Behind a machine frame stands a light rack that holds cables clear of the cabinet. Short level members join it to the frame, three on each side, and all should be the same piece.

Interfaces:
- At one end is the flat rear face of a 100 mm square post, and at the other the front face of a 50 mm square rack post. The faces are 320 mm apart.
- One of the six also carries a mains cord. Its clip hangs underneath from an M5 screw, 240 from the frame's post, and the clip must lie flat.

The rack weighs about 50 kg. Somebody may also hang on one member's rack end with 1 kN, and it should bear that alone. Expect to make 90 a year.

The rack post is 50 wide, so 50 x 50 x 3 tube in S355 meets it flush. Sawn square to 320, it is welded at both ends.

The worst case is 1 kN on the free end, and the rack's own 0.5 kN with it, with the other ties ignored. That gives 1.5 kN x 320 mm = 480 N m at the frame's post and 480,000 / 8,040 mm³ = 60 MPa, which is low for this steel.

Both ends are shut by welding, so the tube needs a vent. I make that one hole do two jobs: it is 7 across, countersunk to 10, and sits in the underside 240 from the post. There it takes a countersunk M5 rivet nut, and the clip lies flat over it. Only one tie gets the nut, but all six are cut and drilled alike.

The model, in FreeCAD:

```python
"""Rack tie. Its vent can take a rivet nut for a cord clip.

The origin is the tube's middle. x runs from the frame's post to the rack post, and z points up.
"""

import FreeCAD as App
import Part
from FreeCAD import Vector

RIVET_NUTS = {5: (7, 12), 6: (9, 13), 8: (11, 15), 12: (16, 22)}  # for threads in tube walls: hole, and length as set
RIVET_HEAD = 1.5  # the depth of their countersunk heads
DEPTH = 1800
RACK_TUBE = 50
RACK_WALL = 3
RACK_CORNER = 4
LENGTH = 2170
RACK_TIE = LENGTH - DEPTH - RACK_TUBE


def bar(long, wide, high, corner):
    """A solid bar along x with rounded corners, centred on the origin."""
    box = Part.makeBox(long, wide, high, Vector(-long / 2, -wide / 2, -high / 2))
    return box.makeFillet(corner, [e for e in box.Edges if abs(e.CenterOfMass.x) < 1e-6])


def tube(long, wide, high, wall, corner):
    """Hollow section along x, centred on the origin."""
    return bar(long, wide, high, corner).cut(bar(long, wide - 2 * wall, high - 2 * wall, corner - wall))


def rail(long, wide, high, wall, corner, vent):
    """A tube along x, with its vent underneath."""
    hole = Part.makeCylinder(vent / 2, wall, Vector(long / 4, 0, -high / 2))
    return tube(long, wide, high, wall, corner).cut(hole)


def countersink(point, mouth):
    """The cutter for a countersink that opens downwards at the point."""
    return Part.makeCone(mouth / 2, 0, mouth / 2, point)


piece = rail(RACK_TIE, RACK_TUBE, RACK_TUBE, RACK_WALL, RACK_CORNER, RIVET_NUTS[5][0])
piece = piece.cut(countersink(Vector(RACK_TIE / 4, 0, -RACK_TUBE / 2), RIVET_NUTS[5][0] + 2 * RIVET_HEAD))

result = piece
Part.show(result)
```
